- Main housing half of a 690 V fuse pole, 17.5 mm wide. 200,000 a year.
- Datum: x from pole's middle, y forward from rail's face, z up from rail's middle.
- Rail: 35 x 7.5 mm top-hat, lips 1 mm thick.
- Cabinet cover: window 46 mm high, back at y 45.
- Cover shell: meets this part at x -4.2; tongues 5.5 mm long lap into it.
- Fuse carrier: bore 3.4 mm at y 57.3, z -19.2; opens 50°, pulled by a finger from above.
- Terminals: M4 screws at x -4.2, z ±31.6, heads 6.7 mm, kept captive; 1.2 N m turns their cages, 7.2 mm wide and 8 mm high.
- Contacts: backs at y 24.8, jaws at z 9.1 and -19.9; their wire springs reach x 7.15.
- Rail latch: channel 13.9 mm wide, slides 2.5 mm along z.
- Fuse: 10 x 38 mm, live caps up to 10.3 mm; foot at y 34.4, z -24.3, leaning 15° forward.
- Rivets: two of 2.5 mm at y 15.5, z ±21.1 hold the cover. Clips with legs 5 x 1.4 mm at y 21.8, z ±20.7 join the next pole.
- Surface path over the seam beside live metal: 10 mm. Terminals reach 110 °C.

The terminal screws' axis sets the parting. With the seam at x -4.2, screw holes and cage pockets form half in each shell, and this one is 8.75 + 4.2 = 12.95 mm deep.

At 200,000 a year I injection-mould it in flame-retardant PBT-GF30 V0, which insulates and carries the parts in one piece. The side wall is 1.5 mm thick, and most walls standing on it have 0.5° draft; the finger scoop and the rear opening in each end need slides.

Each screw hole narrows to about 5.8 mm, so the 6.7 mm head stays in. The torque puts up to 1.2 / 0.0072 = 167 N on the cage's corners. Its pocket has about 0.1 mm play at the ends and 0.15 mm at the sides, so the ends take this force along the seam and the cover isn't pried off.

Seats 5.75 mm deep take the cover's tongues, giving a path of 2 x 5.5 = 11 mm where a wall stands between tongue and live metal. Under the nose there is none: the fuse's lower cap lies within 1 mm of the tongue, and the marker seat leaves just 1 mm in front of it, so with a 5.5 mm tongue the path out over its tip is only 0.9 + 5.5 + 1 = 7.4 mm, 2.6 mm short of the 10 mm. So this seat is 8.75 mm deep, and I ask the cover's designer to make this one tongue 8.5 mm long, which gives 0.9 + 8.5 + 1 = 10.4 mm. Spring grooves leave 1.25 mm of outer wall.

A 3.2 mm boss carries the carrier, and a hollow peg stops it. The hook reaches 2.65 mm behind the rail's upper lip.

The part in build123d (millimetres):

```python
"""Base shell, as it lies in the mould with its open side down.

X is the brief's y reversed (the front is negative), Y is its z, and Z is its x + 4.2, counted from the parting.
The dowels are drawn staked; staked = False gives them as moulded.
"""

from functools import cache
from math import asin, cos, degrees, radians, sin
from build123d import *

PITCH, HEIGHT, NOSE = 17.5, 81, 44
SHOULDER, FRONT, BACK = -44, -64, 5.5  # modular device of DIN 43880
WALL, RIB, DRAFT, PLAY, EDGE = 1.5, 1.2, 0.5, 0.25, 0.2
SIDE, TOP, NOSE_TOP = PITCH / 2, HEIGHT / 2, NOSE / 2
INSIDE = SIDE - WALL
GROOVE, MARKER, MARKER_X, GROOVE_DEEP = (23.5, 26.4), 27.5, 4.4, 1  # marker seat on each shoulder
SPARE_X, SPARE_Y = (1.7, 7.1), (-16.2, -10)  # mouth of the unused second terminal
RIVET_AT, DOWEL_AT, DIMPLE_AT, CLIP_AT = (-15.5, 21.1), (-41.6, 38.5), (-40.3, 23.2), (-21.8, 20.7)
RIVET_D = 2.5
RIVET_ROLL_D = 3.8
RIVET_SINK = 2.4
STAKE_D = 2.1
RIVET_GRIP = 12
RIVET_HEAD_D = 4.2
BOSS_R = 3.5
DOWEL_D = 1.5
STAKE_H = 0.7
CLIP_W = 5
CLIP_T = 1.4
CLIP_BAR = 7.4
CLIP_SINK = 1.2  # recess round each coupling slot
RAIL = 35.3 / 2
RAIL_LIP = 1.2
HOOK_TIP, HOOK_TOP, NOTCH_Y, NOTCH_Z = (3.3, 15), 26, 3.1, (20.3, 23.4)
GUIDE, GUIDE_X, GUIDE_Y, NECK_X, NECK_Y = (-38.5, -28), 6.7, 3.2, 5.6, 1.5
NIB_W, NIB_H, NIB_L, NIB_Z = 1.3, 2.2, 3, -RAIL - 0.2
RECESS_Y, FINGER, CATCH = -5.7, (-2.4, -24.4), GUIDE[1] - WALL
SCREW_X, SCREW_Z, ACCESS_D = -4.2, 31.6, 6.3  # the shells meet on the screws' axis
MOUTH_Y = (-25, -18.2)  # takes 10 mm2 with a ferrule, or a comb pin 4 x 1.5
TAIL_Y, TAIL_W, TAIL_END, STRIP = MOUTH_Y[0] + 0.2, 4.8, 36.9, 1  # the tail stands proud of the mouth's wall
CAGE_L = 8
CAGE_WINDOW = 5.2
CAGE_OPEN = 5.5
CAGE_TRAVEL = 5.4
APRON = 4.5
CAGE_W = CAGE_WINDOW + 2 * STRIP
BAY_X, BAY_Y = CAGE_W / 2 + 0.15, (-41.2, TAIL_Y + CAGE_OPEN + STRIP)
BAY_Z, CHAMBER_END = (SCREW_Z - (CAGE_L + PLAY) / 2, SCREW_Z + (CAGE_L + PLAY) / 2), 26.1
LAP, LAP_T, LAP_PLAY, LAP_Y, LAP_END = 5.5, 0.9, 0.15, -23.6, -11
END_LAPS, END_LAP_Z = [(-40, MOUTH_Y[0] - 0.05), (-17, -7.2)], 38.05
NOSE_LAP = [(-49, -20.45), (-42, -20.45), (-42, -26.1), (-41.1, -26.1), (-41.1, -21), (-41.5, -19.55), (-49, -19.55)]
NOSE_LAP_L = 8.5  # longer than LAP, as this tongue's inner flank lies open to the fuse's cap
CAP_D = 10.3
FOOT = (-34.4, -24.3)
TILT = 15
UPPER_JAW = 9.1
LOWER_JAW = -19.9
JAW_W = 5
JAW_R = 0.8
TOE = 3.5
BAR_X = CAP_D / 2 - JAW_R
WIRE_D = 1
WIRE_X = CAP_D / 2 + STRIP + WIRE_D / 2
UPPER_WIRE, UPPER_LEG, LOWER_WIRE, LOWER_LEG = UPPER_JAW, 19, -21.2, 11.5
PLATE = FRONT + 1.4
PIVOT, TIE_AT, LUG_R = (-57.3, -19.2), (-61, 2.8), 2.5
SCOOP_R, SCOOP_Y, SCOOP_DEEP, SCOOP_SLOPE = 13.5, -52, 1.3, 7
PIVOT_D = 3.2
PIVOT_X = 5
SWING = 50
HEEL = (-7.2, -5.8)
ROOF_R = 38
ROOF_END = 13
GUARD_X = 5.6
GUARD_Y = (-48.6, -47.6)
PEG_D = 4
PEG_R = 14.5
PEG_X = 4
HEEL_R = (FOOT[0] - PIVOT[0]) * cos(radians(TILT)) + (FOOT[1] - PIVOT[1]) * sin(radians(TILT)) + HEEL[0]
PEG_ANGLE = degrees(asin((HEEL_R - PEG_D / 2) / PEG_R)) - TILT - SWING
LOW = (Align.CENTER, Align.CENTER, Align.MIN)


def rect(us, vs, mode=Mode.ADD):
    """A rectangle between two pairs of coordinates."""
    (u0, u1), (v0, v1) = sorted(us), sorted(vs)
    Polygon((u0, v0), (u1, v0), (u1, v1), (u0, v1), align=None, mode=mode)


def rects(us, vs, mode=Mode.ADD):
    """The same at both ends of the pole."""
    for end in (1, -1):
        rect(us, [end * v for v in vs], mode)


def both_ends(at):
    return Locations(at, (at[0], -at[1]))


def step(start, length, angle):
    """The point at a distance from start, leaning from the second axis toward the first."""
    return start[0] + length * sin(radians(angle)), start[1] + length * cos(radians(angle))


def level(x):
    """How far x lies from the shells' parting."""
    return abs(x - SCREW_X)


def drafted(amount, mode=Mode.ADD):
    """Extrudes the last sketch along Z with the mould's draft."""
    solids = []
    for prism in extrude(amount=amount, mode=Mode.PRIVATE).solids():
        root, *walls, _ = prism.faces().sort_by(Axis.Z, reverse=amount < 0)
        solids.append(prism.draft(walls, Plane(root.center(), z_dir=(0, 0, amount)), DRAFT))
    add(solids, mode=mode)


def round_corners(sketch):
    """Rounds every corner between two long straight walls."""
    walls = [edge for edge in sketch.edges().filter_by(GeomType.LINE) if edge.length > 2]
    fillet([v for v in sketch.vertices() if sum(v in edge.vertices() for edge in walls) == 2], 0.5)


def tie_lug(grow=0):
    with BuildSketch() as lug:
        with Locations(TIE_AT):
            Circle(LUG_R + grow)
        upper, lower = step(TIE_AT, LUG_R + grow, 30), step(TIE_AT, LUG_R + grow, 150)
        Polygon(lower, upper, step(upper, 4.5, -60), step(lower, 4.5, -120), align=None)
    return lug.sketch


def laps(grow=0):
    """The cover's tongues; grown, their seats."""
    with BuildSketch() as tongues:
        rect((LAP_Y, LAP_Y + LAP_T), (-CHAMBER_END, CHAMBER_END))
        rects((LAP_Y, LAP_END), (CHAMBER_END - LAP_T, CHAMBER_END))
        for ys in END_LAPS:
            rects(ys, (END_LAP_Z, END_LAP_Z + LAP_T))
        Polygon(*NOSE_LAP, align=None)
        if grow:
            offset(amount=grow, kind=Kind.INTERSECTION)
    return tongues.sketch


def scoop(side):
    """The finger scoop, as it lies in a shell."""
    with BuildPart() as hollow:
        with Locations(Plane((SCOOP_Y, NOSE_TOP - SCOOP_DEEP + SCOOP_R, side * level(0)), x_dir=(0, 0, 1), z_dir=step((0, 0), 1, -90 - SCOOP_SLOPE))):
            Sphere(SCOOP_R, arc_size2=0, align=(Align.CENTER, Align.CENTER, Align.MAX))
            Cylinder(SCOOP_R, 15, align=LOW)
        split(bisect_by=Plane.XZ.offset(-NOSE_TOP - 0.5))
    return hollow.part


@cache
def shell_block(side, coupled):
    """The outside of a shell: side 1 is the base, -1 the cover."""
    depth = level(side * SIDE)
    with BuildPart() as block:
        with BuildSketch() as outline:
            Polygon((0, -TOP), (0, GUIDE[0]), (GUIDE_Y, GUIDE[0]), (GUIDE_Y, GUIDE[1]), (0, GUIDE[1]),
                    (0, RAIL), (RAIL_LIP, RAIL), HOOK_TIP, (BACK, HOOK_TIP[1]), (BACK, HOOK_TOP), (0, TOP),
                    (SHOULDER, TOP), (SHOULDER, NOSE_TOP), (FRONT, NOSE_TOP),
                    (FRONT, -NOSE_TOP), (SHOULDER, -NOSE_TOP), (SHOULDER, -TOP), align=None)
            fillet([v for v in outline.vertices() if abs(v.Y) == TOP], 0.6)
        drafted(depth)
        chamfer(block.faces().sort_by(Axis.Z)[-1].edges(), EDGE)
        with BuildSketch(Plane.XY.offset(level(side * GUIDE_X))) as recess:  # room for the latch's sides
            Polygon((RECESS_Y, -RAIL), (RECESS_Y, GUIDE[0]), (RECESS_Y - 1.2, -TOP - 0.5), (BACK, -TOP - 0.5),
                    (BACK, FINGER[1]), FINGER, (FINGER[0], -RAIL), align=None)
            fillet([v for v in recess.vertices() if v.Y > GUIDE[1]], 1.3)
        extrude(amount=depth, mode=Mode.SUBTRACT)
        with BuildSketch(Plane.XY.offset(level(side * NECK_X))):  # neck of the T guide
            rect((-0.2, NECK_Y), (-TOP, GUIDE[1] + 0.5))
        extrude(amount=depth, mode=Mode.SUBTRACT)
        if side < 0:
            with BuildSketch(Plane.XY.offset(depth)), both_ends(RIVET_AT):
                Circle(RIVET_ROLL_D / 2 + 0.5)
            extrude(amount=-RIVET_SINK, mode=Mode.SUBTRACT)
            with BuildSketch(Plane.XY.offset(depth)), both_ends(DOWEL_AT):
                Circle(STAKE_D / 2 + 0.05)
            extrude(amount=-STAKE_H, mode=Mode.SUBTRACT)
            with BuildSketch(Plane.XY.offset(depth)), both_ends(DIMPLE_AT):
                Circle(0.6)
            extrude(amount=-0.25, mode=Mode.SUBTRACT)
            with BuildSketch(Plane.XY.offset(BAY_X)):  # the thin edge beside each mouth is set back
                with Locations((sum(MOUTH_Y) / 2, -TOP)):
                    Trapezoid(11, 1.4, 45)
                mirror(about=Plane.XZ)
            extrude(amount=WALL, mode=Mode.SUBTRACT)
        elif coupled:  # room for the rivets' heads
            with BuildSketch(Plane.XY.offset(depth)), both_ends(RIVET_AT):
                Circle(RIVET_HEAD_D / 2 + 0.2)
            drafted(RIVET_SINK + RIVET_GRIP - PITCH, Mode.SUBTRACT)
        if coupled:
            with BuildSketch(Plane.XY.offset(depth)), both_ends(CLIP_AT):
                Rectangle(3, CLIP_BAR + 0.6)
            extrude(amount=-CLIP_SINK, mode=Mode.SUBTRACT)
    return block.part


def mouths(side):
    """Wire mouths, which narrow to the cage's window."""
    throat, neck = TAIL_Y + CAGE_TRAVEL, BAY_Z[1] + 0.4
    with BuildPart() as funnels:
        with BuildSketch():
            Polygon((MOUTH_Y[0], SCREW_Z), (throat, SCREW_Z), (throat, neck), (MOUTH_Y[1], TOP - 1),
                    (MOUTH_Y[1], TOP + 1), (MOUTH_Y[0], TOP + 1), align=None)
        drafted(CAGE_WINDOW / 2 if side > 0 else BAY_X)
        if side < 0:
            split(bisect_by=Plane((0, BAY_Z[1], CAGE_WINDOW / 2 - 0.1), z_dir=(0, *step((0, 0), 1, 158))))
        mirror(about=Plane.XZ)
    return funnels.part


def shell(side, coupled=True):
    """A shell with its open side down."""
    depth, floor = level(side * SIDE), level(side * INSIDE)
    on_floor = Plane.XY.offset(floor)
    bed, end, throat = TAIL_Y + 0.1, TOP - WALL, TAIL_Y + CAGE_TRAVEL
    slot, niche = (TAIL_Y - STRIP - 0.1, bed), BAY_Y[1] + APRON + 0.3
    toes = (UPPER_JAW - JAW_W / 2 - TOE, LOWER_JAW + JAW_W / 2 + TOE)
    with BuildPart() as part:
        add(shell_block(side, coupled))
        add(scoop(side), mode=Mode.SUBTRACT)
        with BuildSketch(mode=Mode.PRIVATE) as nose:  # its roof covers the fuse until it is dead, and leads it into the jaws
            with Locations(PIVOT):
                Circle(ROOF_R)
            rect((FRONT - 1, FOOT[0]), (WALL - NOSE_TOP, TOP), Mode.INTERSECT)
        with BuildSketch(mode=Mode.PRIVATE) as loft_room:
            rect((BAY_Y[0], bed), (ROOF_END + RIB, CHAMBER_END))
            rect((SHOULDER - 3, bed), (ROOF_END + RIB, NOSE_TOP - WALL))
            with Locations(PIVOT):
                Circle(ROOF_R + RIB, mode=Mode.SUBTRACT)
        with BuildSketch(mode=Mode.PRIVATE) as rear:  # rear chamber, walled off from all live metal
            Polygon((BAY_Y[1] + RIB, -end), (RECESS_Y - WALL, -end), (RECESS_Y - WALL, WALL - RAIL), (-WALL, WALL - RAIL),
                    (-WALL, RAIL + WALL), (NOTCH_Y - WALL, RAIL + WALL), (NOTCH_Y - WALL, BAY_Z[0] + 1.9),
                    (-1 - GROOVE_DEEP, end), (BAY_Y[1] + RIB, end), align=None)
            rect((LAP_Y + LAP_T, -10), (-CHAMBER_END, CHAMBER_END))
            rects((bed, BACK), (CHAMBER_END, BAY_Z[0]), Mode.SUBTRACT)  # floors of the unused terminal chambers
            rects((bed, niche + 1), (BAY_Z[1] - STRIP - 1.3, BAY_Z[1] + 1), Mode.SUBTRACT)
            with both_ends(RIVET_AT):
                Circle(BOSS_R, mode=Mode.SUBTRACT)
            if side < 0:
                add(laps(LAP_PLAY), mode=Mode.SUBTRACT)
                rects((bed, RIVET_AT[0] + 2.5), (RIVET_AT[1], CHAMBER_END), Mode.SUBTRACT)
            round_corners(rear)
        with BuildSketch():
            add([nose.sketch, loft_room.sketch])
            rect((BAY_Y[0], bed), (-CHAMBER_END, ROOF_END))  # fuse chamber
            rect((FRONT - 1, PIVOT[0] + 3), (-NOSE_TOP - 1, 0))
            for toe, way in zip(toes, (-1, 1)):
                rect((slot[0] - 1, bed), (toe - way * 1.8, toe + way * RIB), Mode.SUBTRACT)  # holds the contact's toe
            rects((END_LAPS[0][0], slot[0] - STRIP - RIB), (BAY_Z[1] + 1.1, end))
            if side > 0:  # leaves two ledges that guide the cage
                rects(BAY_Y, (BAY_Z[0] + RIB, BAY_Z[1] - RIB))
                rects((bed + 1, throat), (BAY_Z[1] + RIB, end))
                rects(END_LAPS[0], (END_LAP_Z - LAP_PLAY, end))
            else:
                add(laps(LAP_PLAY), mode=Mode.SUBTRACT)
            add(rear.sketch)
        drafted(floor, Mode.SUBTRACT)
        with BuildSketch():  # cage pocket, and the seats of the pressure plate's ears
            rects(BAY_Y, BAY_Z)
            rects((slot[0] - STRIP, TAIL_Y - STRIP + 0.1), (SCREW_Z, TAIL_END + 0.15))
        drafted(BAY_X, Mode.SUBTRACT)
        with BuildSketch():  # room for the tail's end and the cage's apron
            rects(slot, (SCREW_Z, TAIL_END + 0.15))
            rects((throat, niche), (BAY_Z[1] - STRIP - 0.3, BAY_Z[1]))
        drafted(CAGE_WINDOW / 2, Mode.SUBTRACT)
        with BuildSketch():  # slots for the contacts
            for start, way in zip(toes if side > 0 else (UPPER_JAW, LOWER_JAW), (1, -1)):
                rect(slot, (start - way * 0.15, way * (BAY_Z[0] + 0.05)))
        drafted((level(BAR_X) if side > 0 else TAIL_W / 2) + 0.1, Mode.SUBTRACT)
        add(mouths(side), mode=Mode.SUBTRACT)
        with BuildSketch(on_floor):  # the legs of each backup spring lie in grooves
            for z in (UPPER_WIRE, LOWER_WIRE):
                rect((bed - 7, bed + 0.5), (z - 1.7, z + 1.7))
        extrude(amount=WIRE_X - 0.15 - INSIDE)
        with BuildSketch():
            for z, leg in ((UPPER_WIRE, UPPER_LEG), (LOWER_WIRE, LOWER_LEG)):
                rect((TAIL_Y - leg, bed + 0.4), (z - 0.7, z + 0.7))
        drafted(floor + PLAY, Mode.SUBTRACT)
        with BuildSketch():  # the groove for its back ends at the bends, which leaves a wall to the clip's recess
            for z in (UPPER_WIRE, LOWER_WIRE):
                rect((bed, bed + WIRE_D + 0.1), (z - 0.7, z + 0.7))
        drafted(level(side * WIRE_X), Mode.SUBTRACT)
        for z in (SCREW_Z, -SCREW_Z):  # access holes, narrower inside than the screw's head
            with Locations(Plane((SHOULDER, z, 0), z_dir=(1, 0, 0))):
                Cone(ACCESS_D / 2, ACCESS_D / 2 - 0.25, 3, align=LOW, mode=Mode.SUBTRACT)
        with BuildSketch():  # seat of the carrier's plate; below the tie lug it is eased for the swing
            rect((FRONT - 1, PIVOT[0]), (-NOSE_TOP - 1, PIVOT[1]))
            with Locations(PIVOT):
                Circle(PIVOT[0] - PLATE - PLAY, mode=Mode.SUBTRACT)
            rect((FRONT - 1, PLATE + PLAY), (PIVOT[1], TIE_AT[1]))
            rect((FRONT - 1, PLATE), (TIE_AT[1], NOSE_TOP + 1))
            add(tie_lug(PLAY))
        extrude(amount=depth, mode=Mode.SUBTRACT)
        with BuildSketch():
            rects((SHOULDER - 1, SHOULDER + GROOVE_DEEP), GROOVE)
            if side > 0:
                rect((NOTCH_Y, BACK + 1), NOTCH_Z)  # notch behind the hook
        drafted(depth + 1, Mode.SUBTRACT)
        with BuildSketch():  # between the side walls the hook's back is cored, leaving two ribs
            rect((BACK - GROOVE_DEEP, BACK + 1), (0, NOTCH_Z[0] - RIB))
            Polygon((BACK - GROOVE_DEEP, HOOK_TOP), (BACK + 1, HOOK_TOP), (BACK + 1, end), (0.6 - GROOVE_DEEP, end), align=None)
            if side < 0:
                rect((NOTCH_Y, BACK + 1), NOTCH_Z)
        drafted(floor, Mode.SUBTRACT)
        with BuildSketch(on_floor):  # this rib keeps a finger from the upper jaws
            rect(GUARD_Y, (UPPER_JAW - 1, NOSE_TOP - 3))
        extrude(amount=GUARD_X - INSIDE)
        with BuildSketch(on_floor), Locations(PIVOT):
            Circle(PIVOT_D / 2)
        extrude(amount=PIVOT_X - INSIDE)
        chamfer(part.edges(Select.LAST).sort_by(Axis.Z)[0], 0.3)
        with BuildSketch(on_floor), Locations(step(PIVOT, PEG_R, PEG_ANGLE)):
            Circle(PEG_D / 2)
            Circle(PEG_D / 2 - RIB, mode=Mode.SUBTRACT)
        drafted(PEG_X - INSIDE)
        if coupled:
            with BuildSketch(on_floor):  # ledges for the clips' barbs
                rects((LAP_Y, RIVET_AT[0] - 2.6), (CLIP_AT[1] - 4.8, CHAMBER_END + 0.5))
            drafted(-level(-INSIDE))
            with BuildSketch(), both_ends(CLIP_AT):
                Rectangle(CLIP_T + 0.3, CLIP_W + (0.25 if side > 0 else 0.1))
            drafted(depth, Mode.SUBTRACT)
            with BuildSketch(), both_ends(RIVET_AT):
                Circle(RIVET_D / 2 + (0.15 if side > 0 else 0.08))
            drafted(depth, Mode.SUBTRACT)
    return part.part


coupled = True
staked = True

with BuildPart() as base:
    add(shell(1, coupled))
    with BuildSketch():
        nose_seat, *seats = laps(LAP_PLAY).faces().sort_by(Axis.X)
        add(seats)
    drafted(LAP + PLAY, Mode.SUBTRACT)
    with BuildSketch():  # deeper seat for the long tongue under the nose
        add(nose_seat)
    drafted(NOSE_LAP_L + PLAY, Mode.SUBTRACT)
    with BuildSketch():
        rect((0, BACK), (GUIDE[0] + WALL, CATCH))  # pocket for the latch's barb
        rect((RECESS_Y - 2, -WALL), (WALL - TOP, 2 - RAIL))
    drafted(level(-SCREW_X), Mode.SUBTRACT)
    with BuildSketch():
        rects((SHOULDER - 1, SHOULDER + GROOVE_DEEP), (NOSE_TOP, MARKER))
    drafted(level(MARKER_X), Mode.SUBTRACT)
    with BuildSketch(Plane.XY.offset(level(SPARE_X[0]))):
        rects(SPARE_Y, (TOP - 2 * WALL, TOP))
    extrude(amount=SPARE_X[1] - SPARE_X[0], mode=Mode.SUBTRACT)
    with BuildSketch():  # nib under the rail, so that the case can't be lifted off its hook
        Polygon((-WALL / 2, NIB_Z - NIB_L), (NIB_H, NIB_Z - NIB_L), (NIB_H, NIB_Z - 0.6), (RAIL_LIP, NIB_Z), (-WALL / 2, NIB_Z), align=None)
    extrude(amount=NIB_W)
    with BuildSketch(), both_ends(DOWEL_AT):
        Circle(DOWEL_D / 2)
    extrude(amount=STAKE_H - level(-SIDE))
    with BuildSketch(Plane.XY.offset(STAKE_H - level(-SIDE))), both_ends(DOWEL_AT):  # hot-staked flush with the cover
        Circle((STAKE_D if staked else DOWEL_D) / 2)
    extrude(amount=-STAKE_H * (1 if staked else (STAKE_D / DOWEL_D) ** 2))

result = base.part
```
